- A non-return door over a suction throat in a pool robot's floor. Flow lifts it; it must fall shut under water when the pump stops, and keep the debris in.
- Datum: middle of the pivot axis; "ahead" is toward the throat.
- Throat: opening 104 x 15 mm, centred 13.5 mm ahead, with a flat rim 2.5 mm wide whose top lies 1 mm below the axis.
- Cradles at ±56.7 mm along the axis, 2.2 mm wide, bore 4.4 mm, open upward.
- Retaining washers cover the axis from 61.6 to 66.4 mm each side, 2.35 mm above it.
- A stop post on the centre line, 1.8 mm wide, reaches up to 6.6 mm below the axis and runs from 4.5 mm ahead to 7.5 mm behind.
- Opens to 60 degrees. Water passes at about 0.6 m/s, with sand and leaves.
- 100,000 a year, two per robot.

Falling shut under water rules out PP, which floats. ABS is slightly heavier than water, so it sinks. The closing force is small, but the flow lifts the door easily: 0.6 m/s gives about 180 Pa, or 0.28 N on the opening.

The leaf is 110 mm long, reaches 24.5 mm ahead and is 2 mm thick. It overlaps the opening by 3 mm at the ends and 3.5 mm at the far edge, and leaves 0.6 mm to each cradle. Its underside is 1 mm below the axis, level with the rim. Low ribs on top, one along the free edge and three across, keep the thin leaf flat.

The 4 mm pins are moulded on and reach 65.5 mm each side, well under the washers. A tail 12 mm wide and 7 mm long behind the pivot meets the post at 60 degrees. The door therefore never stands upright, where it might stay open. The mould parts through the pivot and needs no slide.

The part in CadQuery (millimetres):

```python
"""Inlet flap. About its pivot on the x axis."""

import cadquery as cq

DRAFT, WALL = 1, 3
INLET_L = 104
VALVE_REACH = 24.5
VALVE_TAIL = 7
VALVE_T = 2
VALVE_PIN_D = 4
VALVE_PIN_X = 65.5

half = INLET_L / 2 + WALL

plate = cq.Workplane("XY").box(2 * half, VALVE_REACH, VALVE_T).translate((0, VALVE_REACH / 2, 0))
tail = cq.Workplane("XY").box(12, VALVE_TAIL, VALVE_T).translate((0, -VALVE_TAIL / 2, 0))
pin = cq.Workplane("YZ").circle(VALVE_PIN_D / 2).extrude(VALVE_PIN_X, both=True)

long_rib = (
    cq.Workplane("XY", origin=(0, VALVE_REACH - 2, 0))
    .rect(2 * half - 3, 1.3)
    .extrude(VALVE_T / 2 + 2, taper=DRAFT)
)
cross_ribs = (
    cq.Workplane("XY", origin=(0, VALVE_REACH / 2 - 0.5, 0))
    .rarray(half - 4, 1, 3, 1)
    .rect(1.3, VALVE_REACH - 3)
    .extrude(VALVE_T / 2 + 1.9, taper=DRAFT)
)

result = plate.union(tail).union(pin).union(long_rib).union(cross_ribs)
```
